- Turns air pressure into force in a 32 mm anodised aluminium tube: 10 bar in work, peaks to about 15 bar.
- Stops: two flat cover faces 220 mm apart. Travel between them must be 200.6 mm. Blows reach about 6.5 kN (estimated).
- Rod: 8.97 mm seat right through. A 16 mm ring on each side clamps the piston with 4.4 kN.
- O-ring on the rod: 9 x 1.5 mm.
- Rings to carry: two-way seal 32 x 24 x 3 mm; split magnet ring 31 x 24 x 4 mm; split guide ring 31.9 x 29 x 4 mm.
- The piston itself must never touch the tube.
- 20,000 a year.

The stops settle the length: 220 - 200.6 = 19.4 mm. Three rings have to share it. Their grooves are 3.4, 4.2 and 4.2 mm wide, which leaves lands of 2, 1.6, 2 and 2 mm. The narrowest land lies between seal and magnet.

The outside is 31.4 mm, 0.3 mm clear of the tube all round. The guide ring has only 0.05 mm, so it touches first and the metal keeps about 0.25 mm away.

A 9 mm bore centres the piston on the rod. In the front face a recess, 11.4 mm wide and 2 mm deep, squeezes the O-ring by 19%. Between that recess's chamfered edge and the outside of the 16 mm ring, 88 mm² carry the clamping force at 50 MPa. If a whole blow came on top it would be 124 MPa, still under half of what 6061-T6 stands before it yields.

Outside, grooves and bore are turned in one chucking so that they run true to each other. The back is then faced.

The part in build123d (millimetres):

```python
"""Piston."""

from build123d import *

BORE = 32
STROKE = 200
TRAVEL = STROKE + 0.6  # the tight tie rods shorten the tube by 0.2, which leaves the stroke within 0 to +1
BODY_L = 84 + STROKE
EDGE = 0.3  # broken edges
COVER_L = 27
SPIGOT_L = 5
GASKET_GROOVE_W = 2
TUBE_L = BODY_L - 2 * COVER_L
PISTON_D, PISTON_L = 31.4, TUBE_L - TRAVEL - 2 * SPIGOT_L
SEAL_GROOVE = (2, 3.4, 24)  # start, width, root diameter
MAGNET_GROOVE = (7, 4.2, 24)
WEAR_GROOVE = (13.2, 4.2, 29)
STEM_D = 9  # the piston's bore, for the rod's 8.97 seat
PISTON_GASKET_BORE = 11.4
UP = (Align.CENTER, Align.CENTER, Align.MIN)


def level(shapes, z):
    """Those that lie flat at height z."""
    return shapes.filter_by(lambda s: abs(s.bounding_box().min.Z - z) < 0.01 and s.bounding_box().size.Z < 0.01)


with BuildPart() as piston:
    Cylinder(PISTON_D / 2, PISTON_L, align=UP)
    with Locations(Plane.YX):
        CounterBoreHole(STEM_D / 2, PISTON_GASKET_BORE / 2, GASKET_GROOVE_W)
    chamfer(level(piston.edges(), 0) + level(piston.edges(), PISTON_L), EDGE)
    with BuildSketch(Plane.XZ):
        for start, width, root in (SEAL_GROOVE, MAGNET_GROOVE, WEAR_GROOVE):
            with Locations((root / 2, start)):
                Rectangle(BORE - root, width, align=Align.MIN)
    revolve(mode=Mode.SUBTRACT)

result = piston.part
```
